This pin holds up a compass needle on a single point. With z = 0 at the case's underside, it stands in a brass foot whose 2.00 mm bore runs from z = 0 to 2.4, and must stay upright there. Its tip meets a sapphire cup at z = 9.3. The cup has a 0.2 mm radius and opens into a 90 degree vee. The needle's hub surrounds the pin with a 2.4 mm bore that reaches down to z = 5.5, and must be free to lean 7 degrees any way about the tip. The needle and hub weigh 1.2 g, and the only turning force is the earth's field, so friction must be tiny and the tip must not wear blunt. 20,000 a year are wanted.

Friction and wear at the tip settle the material: 420 stainless steel, turned, hardened through and ground. It is magnetic, but on the needle's own axis it pulls equally all round.

The tip is lapped to a 0.08 mm radius. That is smaller than the cup's 0.2 mm, so the two touch at one spot and friction has almost no lever. The point's 60 degree cone inside the 90 degree vee leaves 15 degrees each side, more than the lean needed.

The stem is 1.4 mm. That leaves 0.5 mm to the hub's bore, 3.8 mm below the tip, and so allows 7 degrees. Over its top 3 mm the stem tapers toward the point.

The shank is 2.02 mm across and 2.4 mm long, for 0.02 mm of interference, with a small lead-in. It ends in a shoulder, so a hollow punch can press the pin home without touching the point.

The model, in OpenSCAD:

```openscad
// Pivot.

$fn = 96;

CASE_T = 0.8;
DIAL_T = 0.6;
DIAL_H = 9.2;
DIAL_Z = CASE_T;
SPACER_T = 1;
SPACER_SQUEEZE = 0.3;
SPACER_Z = DIAL_Z + DIAL_H;
GLASS_Z = SPACER_Z + SPACER_T - SPACER_SQUEEZE;
LEAD_IN = [0.1, 0.5];
HUB_H = 3.8;
HUB_GAP = 0.7;  // to the glass
HUB_Z = GLASS_Z - HUB_GAP - HUB_H;
HUB_LIP = [2.6, 0.2];  // burnished over the jewel: opening, thickness
JEWEL_H = 1.6;
JEWEL_VEE = 1.1;
JEWEL_SEAT = HUB_H - HUB_LIP[1] - JEWEL_H;
JEWEL_Z = HUB_Z + JEWEL_SEAT;
POINT_Z = JEWEL_Z + JEWEL_VEE;
PIVOT_D = 1.4;
TAPER_L = 3;
TAPER_END_D = 0.6;
POINT_R = 0.08;  // a ball tip, which touches the jewel's cup at one point
POINT_ANGLE = 60;
FOOT_Z = DIAL_Z + DIAL_T;
FOOT_COLLAR = [4, 1];
FOOT_BORE = 2;
SHANK_D = FOOT_BORE + 0.02;  // the pivot's press fit in its foot
SHANK_L = FOOT_Z + FOOT_COLLAR[1];

function tip(angle) = [POINT_R * cos(angle), POINT_Z - POINT_R + POINT_R * sin(angle)];

module pivot_section() {
    stem = PIVOT_D / 2;
    shank = SHANK_D / 2;
    half = POINT_ANGLE / 2;
    steps = 16;

    end = tip(half);
    flank_end = [TAPER_END_D / 2, end[1] - (TAPER_END_D / 2 - end[0]) / tan(half)];

    polygon(concat(
        [for (i = [0 : steps]) tip(90 - (90 - half) * i / steps)],
        [
            flank_end,
            [stem, POINT_Z - TAPER_L],
            [stem, SHANK_L],
            [shank, SHANK_L],
            [shank, LEAD_IN[1]],
            [shank - LEAD_IN[0], 0],
            [0, 0]
        ]
    ));
}

module pivot() {
    rotate_extrude() pivot_section();
}

pivot();
```
